The small rollers of a robot's omni wheel each need a hard centre that turns on a pin and carries a soft tread. Datum: the middle of the roller, on its axis.

What it meets:
- a steel pin, 2 mm in diameter;
- two plastic arms with their faces 20.5 mm apart, which the roller may rub against;
- an elastomer tread moulded over it, 19 mm long, 13 mm across in the middle and 9.8 at the ends. The tread must not creep along the core, and must not touch the arms.

What it stands:
- about 5 N in running and 97 N now and then;
- up to about 1,500 rpm, without lubrication, in dusty rooms.

The base has thirty of them, so 30,000 are needed a year.

Nylon runs dry on steel, so the core is its own bearing and needs no bush. At 30,000 a year it is injection moulded in PA6.

It is 20 mm long: 0.5 mm of end play between the arms, and 0.5 mm proud of the tread at each end, so nylon rubs there and not the elastomer. The 6 mm body leaves 1.9 mm of tread at the ends.

A collar, 7.4 mm in diameter and 3 wide, keys the tread lengthwise. The mould parts on it, where the tread covers the line, and the outside tapers 1° each way.

The bore is 2.25 mm in the middle and opens to 2.4 at the ends, because a core pin from each mould half needs draft. That leaves at least 0.25 mm of play on the pin. The pin bears near the narrow middle of the bore, not along all 20 mm. Taken on 5 mm of it, the 97 N press with 97 / (2 x 5) = 9.7 MPa. PA6 stands that now and then: even damp, it yields only at about 40 MPa.

CAD program (OpenSCAD, mm):

```openscad
// Roller core.

$fn = 96;

core_d = 6;
core_l = 20;
core_bore = 2.25;
collar = 7.4;
wide = 3;
draft = 1;
bore_draft = 0.5;
edge = 0.3;
lean = tan(draft);
eps = 0.01;

// The roller core's section without its bore: a collar in the middle keys the tread.
module core_outline() {
    r = core_d / 2;
    half = [
        [collar / 2 - wide / 2 * lean, wide / 2],
        [r + (core_l - wide) / 2 * lean, wide / 2 + edge],
        [r, core_l / 2],
        [0, core_l / 2]
    ];
    polygon(concat(
        [for (i = [len(half) - 1 : -1 : 0]) [half[i][0], -half[i][1]]],
        [[collar / 2, 0]],
        half
    ));
}

// The bore's section, widening from the middle to both ends.
module bore_outline() {
    r = core_bore / 2;
    h = core_l / 2 + eps;
    r_end = r + h * tan(bore_draft);
    polygon([[0, -h], [r_end, -h], [r, 0], [r_end, h], [0, h]]);
}

difference() {
    rotate_extrude() core_outline();
    rotate_extrude() bore_outline();
}
```
